Front label for a control group on the painted side cover of a laboratory chamber.

- Datum: a point on the cover, x to the right and y up.
- A temperature knob turns on an axis at (-28, -20), through 270°. Its skirt is 38 mm across. It needs a scale with 11 marks.
- Under the skirt, two screw heads of 7.6 mm diameter sit 14 mm either side of that axis.
- Three rocker switches snap into the cover at x = 34, y = -55, 0 and 55. Cut-outs are 28.5 x 22 mm. The snap barbs measure 29.5 mm across when sprung out, and the bezels 31 x 25 mm.
- Ventilation slots begin at x = -97 and x = 153 and must stay open.
- Wiped daily; the scale must not rub off.
- 100 a year.

A scale that survives wiping should be cut in, not only printed. I use 0.8 mm PET film and sink the marks 0.3 mm deep and 0.15 mm wide, which leaves 0.5 mm of film below them. The eleven marks stand 27° apart, over the knob's 270°. They run from 21.5 to 25.5 mm radius, just outside the skirt.

The knob's opening is 37 mm. The screw heads reach 17.8 mm from the axis and so lie free inside it, while the skirt hides its edge.

Switch openings are 29.7 mm wide, so the sprung barbs pass the film and grip the steel behind it; the bezels still cover the edge by 0.65 mm. Their height stays 22 mm, as in the cover.

The sheet measures 130 x 170 mm with 6 mm corners, which lift less easily, and it clears the slots on both sides. It is cut from flat film, with no tool to buy.

CAD program (FreeCAD, mm):

```python
"""Side overlay."""

import FreeCAD as App
import Part
from FreeCAD import Vector

FILM_T = 0.8

SIDE_DIAL_AT = Vector(-28, -20, 0)
SIDE_ROCKERS_AT = [Vector(34, v, 0) for v in (-55, 0, 55)]  # manual cycle, cycle count, purge
SWITCH_CUT = (28.5, 22)
BARB_EASE = 1.2


def pierce(place, d, reach=7):
    return Part.makeCylinder(d / 2, 2 * reach, place - Vector(0, 0, reach))


def cut_out(where, width, height, reach=7):
    corner = Vector(width / 2, height / 2, reach)
    return [Part.makeBox(width, height, 2 * reach, p - corner) for p in where]


def dial_scale(place):
    cutters = [pierce(place, 37)]
    for i in range(11):
        tick = Part.makeBox(4, 0.15, 0.3, Vector(23.5 - 4 / 2, -0.15 / 2, FILM_T - 0.3))
        tick.rotate(Vector(0, 0, 0), Vector(0, 0, 1), -45 + i * 297 / 11)
        tick.translate(place)
        cutters.append(tick)
    return cutters


def film(width, height):
    sheet = Part.makeBox(width, height, FILM_T, Vector(-width / 2, -height / 2, 0))
    corners = [e for e in sheet.Edges if abs(e.Length - FILM_T) < 1e-6]
    return sheet.makeFillet(6, corners)


overlay = film(130, 170)
overlay = overlay.cut(dial_scale(SIDE_DIAL_AT))
overlay = overlay.cut(cut_out(SIDE_ROCKERS_AT, SWITCH_CUT[0] + BARB_EASE, SWITCH_CUT[1]))

result = overlay.removeSplitter()
Part.show(result)
```
